The ignition coil of our target airplane hangs under the cross tube that carries the undercarriage. Please design what holds it there, one per airplane, 1,000 a year.

Everything is measured from the cross tube's axis. The tube is 42CrMo4 steel, 20 mm outside, and runs level across the fuselage. The coil weighs 750 g. Its axis lies parallel to the tube, 86 mm below it, and its mounting band has a flat foot that faces forward. The foot bears on a plane 1.5 mm aft of the tube's axis. Two M4 screws go through it from behind, on the centre line, 48 and 124 mm below the axis. The coil's middle is 29 mm behind that plane.

A hard landing loads it with about 16 g downward, and the engine shakes it all the time.

The foot is flat and right below the tube, so a flat plate welded to the tube's underside holds it without a bend. The tube's 42CrMo4 hardens beside a weld and can crack, so it is warmed first and left to cool slowly. The plate is laser-cut from S355 and painted with the frame.

The plate is 4 mm thick, which gives the M4 screws one diameter of thread. They are tapped straight into it, so there are no nuts to hold or lose.

At 16 g the coil weighs about 120 N, and it sits 31 mm behind the plate's middle. That bends the plate with 3.7 N m, all the way from the upper screw to the weld. The weld bears shaking worst, so the plate is widest there: 60 mm, of which the rounded corners leave 53. The stress there is 3,700 / (53 x 4² / 6) = 26 MPa. It is highest at the upper screw, where the plate is 47.5 mm wide, less the 4 mm hole: 3,700 / (43.5 x 4² / 6) = 32 MPa. The low figures leave room for the constant shaking.

Downward it tapers to 20 mm, 8 mm below the lower screw, since little load is left there. The corners are rounded by 3 mm and tumbled, so they don't chafe the coil's leads.

The model, in build123d:

```python
"""Coil plate, drawn flat: x to port from the centre line, y up from the cross tube's axis.

z runs forward from the face that the coil's foot bears on, 1.5 mm aft of that axis.
"""

from build123d import *

SIDES = (1, -1)  # upper screw, lower screw
Z = Vector(0, 0, 1)
GEAR_TUBE = 20
TAPPED_T = 4
COIL_Z = -86
COIL_SCREW = 38


def rounded(points, radius):
    """A sketch of a polygon whose corners all have one radius."""
    with BuildSketch() as sketch:
        Polygon(*points, align=None)
        fillet(sketch.vertices(), radius)
    face = sketch.sketch.face()
    return face if face.normal_at().Z > 0 else -face


def drill(diameter, *places, reach=100):
    """Holes right through, along the z of each place."""
    with Locations(*places):
        Cylinder(diameter / 2, 2 * reach, mode=Mode.SUBTRACT)


def plate(outline, thickness, *holes):
    """A flat piece on z = 0; each of the holes is a diameter and its places."""
    with BuildPart() as part:
        extrude(outline, thickness, dir=Z)
        for diameter, places in holes:
            drill(diameter, *places)
    return part.part


low = COIL_Z - COIL_SCREW - 8
outline = rounded([(30, -GEAR_TUBE / 2), (-30, -GEAR_TUBE / 2), (-10, low), (10, low)], 3)

result = plate(outline, TAPPED_T, (4, [(0, COIL_Z + side * COIL_SCREW) for side in SIDES]))  # tapped M4
```
